In the base of a jointed robot arm, a 400 W servo motor hangs shaft upward and drives the swivel through a toothed belt; this part carries the motor and lets the belt be tightened. Take the motor's axis as datum, with X along the belt. The motor is 60 mm square, with a Ø50 pilot 2.5 mm high and four Ø5.5 holes on a 70 mm circle at 45°; it weighs 1.65 kg. The base offers four downward-facing M5 bosses at X ±20, Y ±42, whose height is machined to suit. The motor must shift at least 1 mm either way along X. Belt pull on the shaft reaches 400 N. The large pulley's underside passes 7 mm above the motor's face. The space is closed and dry, and 300 are needed a year.

The plate must hold a motor firmly, yet let it slide along one line. A flat piece does both, so it is laser-cut from 5 mm mild steel, tapped in a jig and zinc-plated. Five millimetres gives the M5 motor screws about six turns of thread and leaves 2 mm under the large pulley.

The outline is 66 × 98 mm. It reaches past the 60 mm motor in Y, so the four fixing screws can be tightened from below beside the motor. Their slots are 5.5 mm wide with 3 mm between end centres, which gives 1.5 mm of travel either way along the belt. With 5 kN of clamp in each screw, friction holds 4 × 5 × 0.15 = 3 kN, against 400 N of belt pull.

The middle hole is Ø50.4, so the pilot drops in freely and still centres the motor well enough for a belt that is tensioned afterwards.

The part in CadQuery (millimetres):

```python
"""S motor plate."""

import cadquery as cq


def corners(u, v):
    return [(u, v), (-u, v), (-u, -v), (u, -v)]


CLEAR = {3: 3.4, 4: 4.5, 5: 5.5, 6: 6.6}

# AC servo motor 200 V 400 W, 60 mm flange
CIRCLE, SCREW, PILOT = 70, 5, 50

S_PLATE = 5
S_PLATE_SIZE, S_PLATE_SPOTS, SLOT_PLAY = (66, 98), corners(20, 42), 3

plate = (
    cq.Workplane("XY")
    .box(*S_PLATE_SIZE, S_PLATE, centered=(True, True, False))
    .edges("|Z")
    .fillet(5)
)

# The motor's pilot, and the slots by which the belt is tightened.
motor_plate_holes = (
    cq.Workplane("XY")
    .circle(PILOT / 2 + 0.2)
    .extrude(S_PLATE)
    .pushPoints(S_PLATE_SPOTS)
    .slot2D(SLOT_PLAY + CLEAR[SCREW], CLEAR[SCREW])
    .extrude(S_PLATE)
)

# tap through
taps = (
    cq.Workplane("XY")
    .polarArray(CIRCLE / 2, 45, 360, 4)
    .circle(SCREW / 2)
    .extrude(S_PLATE)
)

result = plate.cut(motor_plate_holes).cut(taps)
```
